The carrier collects the torque of three planet gears and delivers it to the machine. Heights count from the gearbox's output flange face, positive toward the load.

- Output: shaft 22 h6 x 40 ending at +50; key 6 x 6 x 32 centred at +31; M8 x 16 end thread.
- Bearings: 30 bore, −16.5 to −3.5; 55 bore, −63.5 to −50.5, held by a DIN 471 circlip and 0.3 shim.
- Locknut M30 x 1, −3.5 to +9.5, centred on the front seat; O-ring 30 x 1.5.
- Inside the tail: bearing 47 x 12, −67 to −55, with O-ring, shim and DIN 472 circlip; hub circlip sweeping 33 to −53.5; 25 mm hub end to −51.5, 19 mm nose, then 18.5 mm sun to −24.5.
- Planets: 27 x 18 at −34, radius 21.32; pins 11.52 x 29; washers 21 x 0.5.
- Enters through a 66.8 bore.
- Peaks: 200 Nm, 4,800 N sideways at +31, 3,600 N axially.
- 2,000 a year.

Tail, cage and shaft are one piece of 42CrMo4, so no joint between them can slip. It starts as a forging, hardened and tempered; from bar, 0.9 kg would be cut away round the shaft alone. The outside seats are ground in one holding.

At the keyway's end, 200 Nm and 4,800 N give √(87² + 3 x 104²) = 200 MPa, well below yield.

The cage is 65 mm across and passes the 66.8 mm bore. Its windows are 19.3 mm high, which leaves planet and washers 0.3 mm of float. They are 34 mm wide with 4.5 mm corners, so a flat 25 mm wide remains for the 21 mm washers.

Each pin sits 4.85 mm deep in both cheeks and rests on a floor. A 4 mm hole there vents the press fit and admits a punch. The upper cheek, which also carries the journal's bending, must be tested.

A 20° lead-in at the end of the front seat guides the nut's O-ring.

CAD program (FreeCAD, mm):

```python
"""Carrier. Hollow tail, planet cage and output shaft in one piece.

Heights count from the gearbox's motor face; the output flange face is at 107.
"""

import FreeCAD as App
import Part
from FreeCAD import Vector
from math import cos, radians, tan

EDGE = 0.5
LEAD_IN = 1
PRESS = 0.02
SEAT_FIT = 0.01
GAP, END_PLAY = 0.5, 0.1  # between faces that pass each other, and along the axis in grooves and seats
SHAFT_D, SHOULDER_D, SHOULDER_TOP, SHAFT_TOP = 22, 28, 117, 157
KEY_W, KEY_L, KEYWAY_DEPTH, KEY_Z = 6, 32, 3.5, 138
END_THREAD, END_DEPTH = 8, 16
MODULE = 0.7
HELIX = 10
SUN_TEETH = 24
PLANET_TEETH = 36
PLANETS = 3
GEAR_Z = 73
PLANET_W = 18
FACE_MODULE = MODULE / cos(radians(HELIX))
ORBIT_R = FACE_MODULE * (SUN_TEETH + PLANET_TEETH) / 2
PIN_D, PIN_L, PLANET_FLOAT = 11.5, 29, 0.3
WASHER_T = 0.5
FRONT_BORE = 30
FRONT_W = 13
FRONT_Z = 90.5
REAR_BORE = 55
REAR_W = 13
REAR_Z = 43.5
INPUT_D = 47
INPUT_W = 12
INPUT_Z = 40
FRONT_TOP, REAR_TOP, INPUT_TOP = FRONT_Z + FRONT_W, REAR_Z + REAR_W, INPUT_Z + INPUT_W
GLAND_DEPTH = 1.15
GLAND_W = 2
O_RING_RAMP = 0.4, 1.1  # lead-ins of 20 degrees for the nut's O-ring, to ISO 3601-2, edges polished round: depth and length
BORE_GROOVE_D = 49.5
BORE_CLIP_T = 1.75
TAIL_GROOVE_D = 52
TAIL_CLIP_T = 2
SHIM_T = 0.3
BORE_CLIP_Z = INPUT_Z - SHIM_T - BORE_CLIP_T
TAIL_CLIP_Z = REAR_Z - SHIM_T - TAIL_CLIP_T
BORE_GROOVE = BORE_CLIP_Z, BORE_CLIP_Z + BORE_CLIP_T + END_PLAY
TAIL_GROOVE = TAIL_CLIP_Z, TAIL_CLIP_Z + TAIL_CLIP_T + END_PLAY
PITCH = {3: 0.5, 4: 0.7, 5: 0.8, 6: 1, 8: 1.25, 10: 1.5}
TAP_DRILL = {3: 2.5, 4: 3.3, 5: 4.2, 6: 5, 8: 6.8, 10: 8.5}
DRILL_POINT = 140
CAGE_D, CAGE_TOP, TAIL_SHOULDER_D, TAIL_Z = 65, 87.5, 61, 35.5
WINDOW_W, WINDOW_H, WINDOW_R, WINDOW_FLOOR = 34, PLANET_W + 2 * WASHER_T + PLANET_FLOAT, 4.5, 4.5
CLIP_ROOM_D, CLIP_ROOM_TOP, SUN_ROOM_D, SUN_ROOM_TOP = 35, 56.5, 21, 83.5
KNOCK_OUT_D, KNOCK_OUT_CIRCLE = 4, 42  # they vent the pin holes and take a punch
CAGE_UNDER, PIN_Z = REAR_TOP + GAP, CAGE_TOP - PIN_L
TAIL_BORE = INPUT_D + SEAT_FIT  # H6; the rear bearing's fit closes it by 0.005
TAIL_GLAND_Z = INPUT_Z + (INPUT_W - GLAND_W) / 2
NUT_H = 13
RELIEF_D = 28.4
RELIEF_W = 1.5
NUT_ON_SEAT = 4.5
RELIEF_Z, NUT_TOP = FRONT_TOP + NUT_ON_SEAT, FRONT_TOP + NUT_H
TURNS = [App.Rotation(Vector(0, 0, 1), 360 * k / PLANETS) for k in range(PLANETS)]
PLANET_AXES = [turn.multVec(Vector(ORBIT_R, 0, 0)) for turn in TURNS]
KNOCK_OUTS = [turn.multVec(Vector(KNOCK_OUT_CIRCLE / 2, 0, 0)) for turn in TURNS]


def round_step(d, z0, z1, axis=Vector(0, 0, 0)):
    """A turned diameter between two heights."""
    return Part.makeCylinder(d / 2, z1 - z0, axis + Vector(0, 0, z0))


def break_rims(part, size, *rims):
    """Chamfers the circular edges given as (diameter, height)."""
    circles = [e for e in part.Edges if isinstance(e.Curve, Part.Circle)]
    edges = [e for e in circles if any(abs(2 * e.Curve.Radius - d) < 0.1 and (e.Curve.Center - Vector(0, 0, z)).Length < 0.01 for d, z in rims)]
    return part.makeChamfer(size, edges)


def ramp(d, z, depth, length):
    """A cone that leads in to diameter d, with its small end up at height z."""
    return Part.makeCone(d / 2, d / 2 - depth, length, Vector(0, 0, z - length))


def drilled_depth(thread, depth):
    return depth + 3 * PITCH[thread]


def point_length(d):
    return d / 2 / tan(radians(DRILL_POINT / 2))


def tapped_hole(thread, depth):
    """The room of a blind tapped hole, from z = 0 down."""
    core, floor = TAP_DRILL[thread], -drilled_depth(thread, depth)
    point = point_length(core)
    tip = Part.makeCone(0, core / 2, point, Vector(0, 0, floor - point))
    return tip.multiFuse([round_step(core, floor, -depth), round_step(thread, -depth, 0)]).removeSplitter()


groove_under, groove_top = TAIL_GROOVE
ramp_depth, ramp_length = O_RING_RAMP
carrier = round_step(REAR_BORE + SEAT_FIT, TAIL_Z, groove_under).multiFuse([
    round_step(TAIL_GROOVE_D, groove_under, groove_top),
    round_step(REAR_BORE + SEAT_FIT, groove_top, REAR_TOP),
    round_step(TAIL_SHOULDER_D, REAR_TOP, CAGE_UNDER),
    round_step(CAGE_D, CAGE_UNDER, CAGE_TOP),
    round_step(FRONT_BORE + SEAT_FIT, CAGE_TOP, RELIEF_Z - ramp_length),
    ramp(FRONT_BORE + SEAT_FIT, RELIEF_Z, ramp_depth, ramp_length),
    round_step(RELIEF_D, RELIEF_Z, RELIEF_Z + RELIEF_W),
    round_step(FRONT_BORE, RELIEF_Z + RELIEF_W, NUT_TOP),
    round_step(SHOULDER_D, NUT_TOP, SHOULDER_TOP),
    round_step(SHAFT_D, SHOULDER_TOP, SHAFT_TOP),
]).removeSplitter()
for bore in (
    round_step(TAIL_BORE, TAIL_Z, INPUT_TOP),
    round_step(BORE_GROOVE_D, *BORE_GROOVE),
    round_step(INPUT_D + 2 * GLAND_DEPTH, TAIL_GLAND_Z, TAIL_GLAND_Z + GLAND_W),
    round_step(CLIP_ROOM_D, INPUT_TOP, CLIP_ROOM_TOP),
    round_step(SUN_ROOM_D, CLIP_ROOM_TOP, SUN_ROOM_TOP),
):
    carrier = carrier.cut(bore)
carrier = carrier.removeSplitter()
carrier = break_rims(carrier, EDGE, (REAR_BORE, TAIL_Z), (TAIL_BORE, TAIL_Z), (CAGE_D, CAGE_UNDER), (CAGE_D, CAGE_TOP), (FRONT_BORE, NUT_TOP))
carrier = break_rims(carrier, LEAD_IN, (SHAFT_D, SHAFT_TOP))

window = Part.makeBox(CAGE_D / 2, WINDOW_W, WINDOW_H, Vector(WINDOW_FLOOR, -WINDOW_W / 2, GEAR_Z - WINDOW_H / 2))
window = window.makeFillet(WINDOW_R, [e for e in window.Edges if e.BoundBox.XLength > 1])
for k in range(PLANETS):
    carrier = carrier.cut(window.rotated(Vector(0, 0, 0), Vector(0, 0, 1), 360 * k / PLANETS))
for axis in PLANET_AXES:
    carrier = carrier.cut(round_step(PIN_D, PIN_Z, CAGE_TOP, axis))
for axis in KNOCK_OUTS:
    carrier = carrier.cut(round_step(KNOCK_OUT_D, INPUT_TOP, PIN_Z, axis))

# DIN 6885, width P9
key_x, key_r = SHAFT_D / 2 - KEYWAY_DEPTH, (KEY_W - PRESS) / 2
key_under, key_top = KEY_Z - KEY_L / 2 + key_r, KEY_Z + KEY_L / 2 - key_r
slot = Part.Wire([
    Part.LineSegment(Vector(key_x, key_r, key_under), Vector(key_x, key_r, key_top)).toShape(),
    Part.Arc(Vector(key_x, key_r, key_top), Vector(key_x, 0, key_top + key_r), Vector(key_x, -key_r, key_top)).toShape(),
    Part.LineSegment(Vector(key_x, -key_r, key_top), Vector(key_x, -key_r, key_under)).toShape(),
    Part.Arc(Vector(key_x, -key_r, key_under), Vector(key_x, 0, key_under - key_r), Vector(key_x, key_r, key_under)).toShape(),
])
carrier = carrier.cut(Part.Face(slot).extrude(Vector(SHAFT_D / 2, 0, 0)))
carrier = carrier.cut(tapped_hole(END_THREAD, END_DEPTH).translated(Vector(0, 0, SHAFT_TOP)))

result = carrier.removeSplitter()
Part.show(result)
```
